The backlash of a robot's roll gear depends on how far its ring gear stands from the bearing behind it, and castings and gears vary by about 0.3 mm either way round a middle gap of 0.5 mm. This piece fills that gap. It lies between the gear's back, 118 mm across, and the inner ring of a roller bearing; the bearing's outer ring, which doesn't turn with it, begins at 119 mm. A sleeve of 80 mm passes through the middle. Ten M5 screws on a 97 mm circle, the first at 0°, clamp the joint with up to 12 kN each, and two 6 mm dowels at 90° and 270° on the same circle pass through as well. It lies in grease. One is fitted in each of 3,000 arms a year.

The fitter measures the mesh and picks the thickness, so the piece has to come in steps from 0.2 to 0.8 mm, all with the same outline. Stainless 304 shim stock is sold in such thicknesses and doesn't rust on the shelf. A laser cuts every thickness from one program, without a die.

The outside is 118 mm, the same as the gear's back, so the shim supports the whole face and can't touch the bearing's outer ring. The bore of 80.5 mm slips over the sleeve.

The holes are 5.5 mm for the screws and 6.3 mm for the dowels. They are loose on purpose: sleeve and dowels locate the gear, and the shim should only set its distance. All ten screws at full preload press it with 120 kN over about 5,500 mm², or 22 MPa, so it keeps its thickness.

The part in CadQuery (millimetres):

```python
"""J4 ring shim."""

import math
import cadquery as cq


def polar(r, angle, at=(0, 0)):
    return at[0] + r * math.cos(math.radians(angle)), at[1] + r * math.sin(math.radians(angle))


def bolt_circle(pcd, count, start=0.0, at=(0, 0)):
    return [polar(pcd / 2, start + 360 * k / count, at) for k in range(count)]


SHIM = 0.5  # drawn at the middle size; the fitter picks 0.2 to 0.8. A shim sets either a mesh or a bearing, never both
CLEAR = {4: 4.5, 5: 5.5, 6: 6.6, 8: 9, 10: 11, 12: 13.5, 16: 18}
RING_DOWEL = 6
J4_BEARING_BORE = 80
J4_RING_PCD = 97
J4_INNER_SCREWS = bolt_circle(J4_RING_PCD, 10)
J4_RING_DOWELS = bolt_circle(J4_RING_PCD, 2, 90)

outside = 118
screws = J4_INNER_SCREWS
dowels = J4_RING_DOWELS

shim = (
    cq.Workplane("XY")
    .circle(outside / 2)
    .circle((J4_BEARING_BORE + 0.5) / 2)
    .pushPoints(screws)
    .circle(CLEAR[5] / 2)
    .pushPoints(dowels)
    .circle((RING_DOWEL + 0.3) / 2)
    .extrude(SHIM)
)

result = shim
```
